Between hip and knee of a walking exoskeleton, one straight member carries the leg and sets the thigh's length: 465, 442.5 or 420 mm between the two joint axes. At the hip it fits over a 23.7 mm spigot that runs from 35 to 95 mm below the hip axis, held by M6 screws from the rear at 50 and 82 mm. At the knee it slides into a guide of 28.3 mm bore and is held by two 10 mm sleeves that cross it sideways, 95 and 140 mm above the knee axis. The knee's moving parts reach 34 mm above that axis. A thigh cuff grips it and is keyed by a 6 mm bolt from front to rear, 162, 180 or 198 mm below the hip axis. Design loads are 107 N m in the walking plane, 86 N m sideways and 900 N along it. We build 20 a year.

Spigot and guide call for a round tube of 28 mm outside and 24 mm inside. In 6061-T6 this is stock, so the part is only sawn to 348 mm, drilled in a jig and anodised.

The sleeves are 45 mm apart, and half that is the length step. Five holes at 22.5 mm pitch therefore give three settings, where separate pairs would need six. The lower end stops 13 mm past the last hole. At the shortest setting it is 37 mm above the knee axis, 3 mm clear of the moving parts.

An open 10.1 mm sleeve hole is the weakest place. The sideways 86 N m gives a nominal 155 MPa at its edge (553 mm³), the walking load adds about 40 and the direct load 7: about 200 MPa against a yield of about 240. Three 6.1 mm holes at 18 mm pitch take the cuff's bolt. The spigot's screws pass through the rear wall only, which leaves the front whole there.

CAD program (build123d, mm):

```python
"""Thigh tube."""

from build123d import *

THIGH = 465
TUBE_D, TUBE_WALL = 28, 2
FORK_BOLT_Z, FORK_BOLT_HOLE = (95, 140), 6.4
SLEEVE_D = 10
NECK_Z = -35
TUBE_SCREW_Z = (-50, -82)
TUBE_END_Z = 82
THIGH_STEP, THIGH_LENGTHS = (FORK_BOLT_Z[1] - FORK_BOLT_Z[0]) / 2, 3  # the thigh tube slides on into the knee fork: 465, 442.5 or 420 from hip to knee
THIGH_CUFF = 180
CUFF_HOLE, CUFF_STEP = 6.1, 18  # a cross bolt keys each cuff in one of three holes of its tube


def discs(plane, d, spots=((0, 0),)):
    with BuildSketch(plane) as s:
        with Locations(*spots):
            Circle(d / 2)
    return s.sketch


def at_x(x):
    return Plane.YZ.offset(x)


def at_y(y):
    """Sketch axes X and Z; it extrudes toward -Y."""
    return Plane.XZ.offset(-y)


def at_z(z):
    return Plane.XY.offset(z)


THIGH_TUBE_Z = (TUBE_END_Z - THIGH, NECK_Z)
THIGH_HOLES, SLEEVE_HOLE = [FORK_BOLT_Z[0] + k * THIGH_STEP - THIGH for k in range(THIGH_LENGTHS + 2)], SLEEVE_D + 0.1


def cuff_holes(drop):
    return [k * CUFF_STEP - drop for k in (-1, 0, 1)]


ends = THIGH_TUBE_Z
cross_holes = THIGH_HOLES
d = SLEEVE_HOLE
cuff_drop = THIGH_CUFF

with BuildPart() as p:
    with BuildSketch(at_z(ends[0])):
        Circle(TUBE_D / 2)
        Circle(TUBE_D / 2 - TUBE_WALL, mode=Mode.SUBTRACT)
    extrude(amount=ends[1] - ends[0])
    extrude(discs(at_y(0), FORK_BOLT_HOLE, [(0, z) for z in TUBE_SCREW_Z]), -TUBE_D, mode=Mode.SUBTRACT)
    extrude(discs(at_x(0), d, [(0, z) for z in cross_holes]), TUBE_D, both=True, mode=Mode.SUBTRACT)
    extrude(discs(at_y(0), CUFF_HOLE, [(0, z) for z in cuff_holes(cuff_drop)]), TUBE_D, both=True, mode=Mode.SUBTRACT)

result = p.part
```
